The pump barrel of a paint sprayer screws upward into an aluminium bracket. It must stop at whatever angle brings its side port to the rear, and then be locked there by this piece.

Heights are measured down from the bracket's underside:
- the barrel's M36 x 1.5 external thread runs to 7 mm;
- a 33.6 mm relief follows, down to a 42 mm shoulder at 10 mm;
- the lock must back off at least 2 mm while the barrel is turned.

The pump pushes and pulls on the barrel with 3.65 kN, 344 times a minute. For service the lock is reached from the front, through an opening about 72 mm wide. Paint drips on it. Yearly need: 4,000.

A round nut tightened against the bracket holds the barrel at any angle and takes the play out of the thread under the reversing load. It is 7 mm high, which gives 4.7 threads and leaves 3 mm, two turns, for backing off.

The outside is 54 mm. The flat face, from 37 to 53 mm, spreads the clamping over the softer aluminium.

A spanner has little room to swing through the opening, so the rim has eight half-round notches, 4 mm deep, for a hook spanner. A new one comes round every 45 degrees, and 5 mm of metal remains between notch and thread.

It is turned from free-cutting steel 11SMnPb30, since it never touches the paint stream, then notched, faced to length and zinc plated against drips. Both ends of the thread are chamfered so that it starts easily.

CAD program (CadQuery, mm):

```python
"""Jam nut. Heights z run upward; the bracket's underside is at z = 229."""

import cadquery as cq

JAM_NUT = [(37, 222), (53, 222), (54, 222.5), (54, 228.5), (53, 229), (37, 229), (36, 228.5), (36, 222.5)]
JAM_NOTCHES, JAM_NOTCH_D = 8, 8


def spun(profile):
    """A round body from (diameter, z) corners."""
    return (
        cq.Workplane("XZ")
        .polyline([(d / 2, z) for d, z in profile])
        .close()
        .revolve(360, (0, 0), (0, 1))
    )


notches = (
    cq.Workplane("XY")
    .polarArray(27, 0, 360, JAM_NOTCHES)
    .circle(JAM_NOTCH_D / 2)
    .extrude(250)
)

nut = spun(JAM_NUT).cut(notches)

result = nut
```
